Centre section of a steering servo's case; 20,000 a year. Datum: servo underside, case centre, x toward the output, mm.
- Lid below z 2.6, 40.1 x 19.3 outside; gear cover above z 23.3, 40.5 x 19.7, with 1.4 mm walls and corner posts of 2 mm radius round the screws. Four 2 mm screws pass at (±17.5, ±7.1).
- Motor at x -10.05: 16 across, 15 long, front at z 18.5, boss 5 x 1.2, M1.6 screws at y ±5.5. Its 4.4 mm pinion ends at z 22.8.
- Fixed 2 mm gear pins: x -0.45, gear resting at z 21.3, 50 N; x -10.05, gear resting at z 25.7, 30 N. The first gear's 16 mm wheel must drop straight down.
- Output bearing 7 x 3: x 9.75, z 18 to 21, 37 N.
- Potentiometer beneath: top z 17, 6 mm spigot; 2 mm screw at x 1.55, lug top z 13.
- Board top z 8.8. Lead notch 5.6 wide, up to z 4.1, output end.

The piece holds the motor, the pins' feet and the lower bearing in line, so one moulding carries all their seats. I choose PA6-GF30 for stiffness, injection moulded and parted at the upper seam, with 0.5 degrees of draft.

A 1.5 mm deck separates motor and gears. The motor's boss enters a 5.03 mm well that tapers to about 0.01 mm of play at the boss's end, which sets the first gear mesh.

The rear pin shares the motor's axis and cannot pass through the pinion. It stands on a hood over the pinion, open toward the first wheel. The hood's roof is cut back to 8.13 mm from the middle pin, so the 16 mm wheel drops past it. That leaves 0.48 mm beside the rear pin's hole and less at its lead-in, the thinnest place.

Both pin holes are 1.98 mm and 2 mm deep, for a press fit. The bearing's seat is 6.96 mm, also a press. Ribs from the deck meet the board, and a boss takes the potentiometer's screw. The long case screw holes are cored from both ends.

The model, in FreeCAD:

```python
"""Middle case."""

import math

import FreeCAD as App
import Part
from FreeCAD import Vector

CASE_L, CASE_W, CASE_R = 40.5, 19.7, 0.8  # at the seam, from where it tapers to the foot; standard servo bay 41 x 20.5
WALL, FOOT_WALL, DRAFT = 1.4, 1.15, 0.5
LID_H = 2.6
SEAM_Z = 23.3
DECK_Z, DECK_TOP = 18.5, 20
SCREW_X = 17.5
SCREW_Y = 7.1
SCREW_HOLE, SCREW_PILOT = 2.2, 1.7
POST_R = 2
TONGUE_T, TONGUE_H, TONGUE_FROM, TONGUE_PLAY, TONGUE_DRAFT = 0.9, 0.8, 8.5, 0.05, 3
RIB_T = 1.1
RIB_XS = (1, 13)
RIB_Y = 7
RIB_W = 1.8
LEAD_IN, ROOT = 0.3, 0.2  # lead-in of seats; how far a rib or boss runs into its wall
OUT_X = 9.75
FINE = 0.3
COARSE = 0.4
SHIFT = 0.4
PINION_TEETH, WHEEL_TEETH, OUT_TEETH = 12, 52, 39
MID_X = OUT_X - COARSE * (PINION_TEETH + OUT_TEETH) / 2
MOTOR_X = MID_X - FINE * (PINION_TEETH + WHEEL_TEETH) / 2
PIN_D = 2
PIN_BOSS_D = 4.4
MID_PIN_Z, MID_BOSS_Z, REAR_PIN_Z, REAR_BOSS_Z = 19.3, 21.3, 23.7, 25.7
PIN_PRESS, MOULDED_PRESS, MOULDED_SLIP = 0.02, 0.04, 0.03  # on the diameter: pins and lower bearing are pressed in, and the motor's boss slips in
HOOD_Z, HOOD_T, HOOD_D, HOOD_ROOF_D, HOOD_OPEN, HOOD_CLEAR = 23.1, 1.4, 7.4, 4.8, 0.8, 0.15
LOW_BEARING, LOW_BEARING_Z, LOW_BOSS_D = (3, 7, 3), 18, 9.4  # 683
MOTOR_BOSS_D = 5
MOTOR_SCREW_Y = 5.5
MOTOR_SCREW_HOLE = 1.8
MOTOR_WELL_D = MOTOR_BOSS_D + MOULDED_SLIP  # at its mouth; the draft closes it to 0.01 on the boss's end, which sets the first mesh
SPOT_D = 3.5
SPOT_DEPTH = 0.3
SPIGOT_PLAY = 0.1
POT_H = 5
POT_Z = 12
POT_SPIGOT_D = 6
POT_LUG_X = -8.2
POT_LUG_W = 4
POT_LUG_T = 1
POT_PILOT_DEPTH = 5.7
BOARD_Z = 8
BOARD_T = 0.8
BOARD_SCREW = (OUT_X + POT_LUG_X, 0)
NOTCH_W = 5.6
NOTCH_H = 3
SLOPE = math.tan(math.radians(DRAFT))
FOOT_L, FOOT_W = (size - 2 * SLOPE * (SEAM_Z - LID_H) for size in (CASE_L, CASE_W))
SIDES = [(sx, sy) for sx in (-1, 1) for sy in (-1, 1)]
CORNERS = [(sx * SCREW_X, sy * SCREW_Y) for sx, sy in SIDES]


def tip_diameter(module, teeth, shift):
    return module * (teeth + 2 + 2 * shift)


def outline(x, y, z, length, width, radius=0):
    """A rectangle centred on x, y, with rounded corners if it has a radius."""
    dx, dy = length / 2 - radius, width / 2 - radius
    corners = [Vector(x + sx * dx, y + sy * dy, z) for sx, sy in ((1, 1), (-1, 1), (-1, -1), (1, -1))]
    if not radius:
        return Part.makePolygon(corners + corners[:1])
    arcs = [
        Part.makeCircle(radius, corner, Vector(0, 0, 1), 90 * i, 90 * (i + 1))
        for i, corner in enumerate(corners)
    ]
    edges = []
    for arc, following in zip(arcs, arcs[1:] + arcs[:1]):
        start = arc.valueAt(arc.LastParameter)
        end = following.valueAt(following.FirstParameter)
        edges += [arc, Part.makeLine(start, end)]
    return Part.Wire(edges)


def tapered_block(x, y, z, length, width, height, taper, radius=0):
    """A block from z up, or down if height is negative; it narrows away from z if taper is positive."""
    inset = abs(height) * math.tan(math.radians(taper))
    end_radius = radius - inset if radius else 0
    return Part.makeLoft(
        [
            outline(x, y, z, length, width, radius),
            outline(x, y, z + height, length - 2 * inset, width - 2 * inset, end_radius),
        ],
        True,
        True,
    )


def case_room(z, length, width, wall, post_r, depth):
    """The drafted room inside a case piece, from its mouth at z, between four corner posts."""
    hollow = tapered_block(0, 0, z, length - 2 * wall, width - 2 * wall, depth, DRAFT)
    posts = [
        tapered_block(
            sx * (SCREW_X + post_r), sy * (SCREW_Y + post_r), z, 4 * post_r, 4 * post_r, depth, -DRAFT, post_r
        )
        for sx, sy in SIDES
    ]
    return hollow.cut(posts)


def motor_well():
    """The hole that centres the motor's boss and runs on up into the hood."""
    height = HOOD_Z - DECK_Z
    return Part.makeCone(MOTOR_WELL_D / 2, MOTOR_WELL_D / 2 - SLOPE * height, height, Vector(MOTOR_X, 0, DECK_Z))


def countersunk_hole(x, top, radius, sink_radius, depth):
    """A hole down from top, with a 90 degree countersink."""
    sink = sink_radius - radius
    hole = Part.makeCylinder(radius, depth, Vector(x, 0, top - depth))
    return hole.fuse(Part.makeCone(radius, sink_radius, sink, Vector(x, 0, top - sink)))


case = tapered_block(0, 0, LID_H, FOOT_L, FOOT_W, SEAM_Z - LID_H, -DRAFT, CASE_R)
case = case.cut(case_room(LID_H, FOOT_L, FOOT_W, FOOT_WALL, POST_R, DECK_Z - LID_H))
case = case.cut(case_room(SEAM_Z, CASE_L, CASE_W, WALL, POST_R, DECK_TOP - SEAM_Z))

# Tongues that enter the gear cover beside its corner posts, each on a pad
length, inside = SCREW_X - POST_R - TONGUE_FROM, CASE_W / 2 - WALL
pads = [
    tapered_block(
        sx * (TONGUE_FROM + (length + ROOT) / 2),
        sy * (inside - TONGUE_T / 2),
        DECK_TOP,
        length + ROOT,
        TONGUE_T + ROOT,
        SEAM_Z - DECK_TOP,
        DRAFT,
    )
    for sx, sy in SIDES
]
case = case.fuse(pads).removeSplitter()
tongues = [
    tapered_block(
        sx * (TONGUE_FROM + length / 2),
        sy * (inside - (TONGUE_T + TONGUE_PLAY) / 2),
        SEAM_Z,
        length - 2 * TONGUE_PLAY,
        TONGUE_T - TONGUE_PLAY,
        TONGUE_H,
        TONGUE_DRAFT,
    )
    for sx, sy in SIDES
]
case = case.fuse(tongues)

# Ribs that the board lies against
ribs = [
    tapered_block(x, side * (RIB_Y + RIB_W / 2), DECK_Z, RIB_T, RIB_W, BOARD_Z + BOARD_T - DECK_Z, DRAFT)
    for x in RIB_XS
    for side in (-1, 1)
]
case = case.fuse(ribs).removeSplitter()

# Hood over the motor pinion, open toward the first wheel; it carries the rear gear pin
hood_h = HOOD_Z + HOOD_T - DECK_TOP
hood = Part.makeCone(HOOD_D / 2, HOOD_D / 2 - 2 * SLOPE * hood_h, hood_h, Vector(MOTOR_X, 0, DECK_TOP))
hood = hood.cut(Part.makeBox(HOOD_D / 2, HOOD_D, hood_h, Vector(MOTOR_X + HOOD_OPEN, -HOOD_D / 2, DECK_TOP)))
roof = Part.makeCylinder(HOOD_ROOF_D / 2, HOOD_T, Vector(MOTOR_X, 0, HOOD_Z))
rear_boss = Part.makeCylinder(PIN_BOSS_D / 2, REAR_BOSS_Z - HOOD_Z, Vector(MOTOR_X, 0, HOOD_Z))
case = case.fuse(hood.fuse([roof, rear_boss]).removeSplitter()).removeSplitter()
case = case.cut(motor_well())

# The roof is cut back, so that the first gear drops straight down its pin
case = case.cut(
    Part.makeCylinder(
        tip_diameter(FINE, WHEEL_TEETH, -SHIFT) / 2 + HOOD_CLEAR, REAR_BOSS_Z - HOOD_Z, Vector(MID_X, 0, HOOD_Z)
    )
)
for y in (-MOTOR_SCREW_Y, MOTOR_SCREW_Y):
    case = case.cut(Part.makeCylinder(MOTOR_SCREW_HOLE / 2, DECK_TOP - DECK_Z, Vector(MOTOR_X, y, DECK_Z)))
    case = case.cut(Part.makeCylinder(SPOT_D / 2, SPOT_DEPTH, Vector(MOTOR_X, y, DECK_TOP - SPOT_DEPTH)))
case = case.fuse(Part.makeCylinder(PIN_BOSS_D / 2, MID_BOSS_Z - DECK_TOP, Vector(MID_X, 0, DECK_TOP)))
for x, top, floor in ((MID_X, MID_BOSS_Z, MID_PIN_Z), (MOTOR_X, REAR_BOSS_Z, REAR_PIN_Z)):
    case = case.cut(countersunk_hole(x, top, (PIN_D - PIN_PRESS) / 2, PIN_D / 2 + LEAD_IN, top - floor))

# Seat of the lower bearing; the potentiometer's spigot enters it from below
seat_top = LOW_BEARING_Z + LOW_BEARING[2]
seat_bottom = Vector(OUT_X, 0, POT_Z + POT_H)
case = case.fuse(Part.makeCylinder(LOW_BOSS_D / 2, seat_top - POT_Z - POT_H, seat_bottom))
case = case.cut(
    countersunk_hole(
        OUT_X, seat_top, (LOW_BEARING[1] - MOULDED_PRESS) / 2, LOW_BEARING[1] / 2 + LEAD_IN, LOW_BEARING[2]
    )
)
case = case.cut(Part.makeCylinder((POT_SPIGOT_D + SPIGOT_PLAY) / 2, seat_top - POT_Z - POT_H, seat_bottom))

lug_bottom = Vector(*BOARD_SCREW, POT_Z + POT_LUG_T)
height = DECK_Z - POT_Z - POT_LUG_T
case = case.fuse(Part.makeCone(POT_LUG_W / 2 - 2 * SLOPE * height, POT_LUG_W / 2, height, lug_bottom))
case = case.cut(Part.makeCylinder(SCREW_PILOT / 2, POT_PILOT_DEPTH, lug_bottom))

# Screw holes, cored from both ends
half = (SEAM_Z - LID_H) / 2
for x, y in CORNERS:
    for direction in (-1, 1):
        case = case.cut(
            Part.makeCone(
                SCREW_HOLE / 2,
                SCREW_HOLE / 2 + SLOPE * half,
                half,
                Vector(x, y, LID_H + half),
                Vector(0, 0, direction),
            )
        )
case = case.cut(
    Part.makeBox(4 * WALL, NOTCH_W, NOTCH_H, Vector(FOOT_L / 2 - 2 * WALL, -NOTCH_W / 2, LID_H - NOTCH_H / 2))
)

result = case.removeSplitter()
Part.show(result)
```
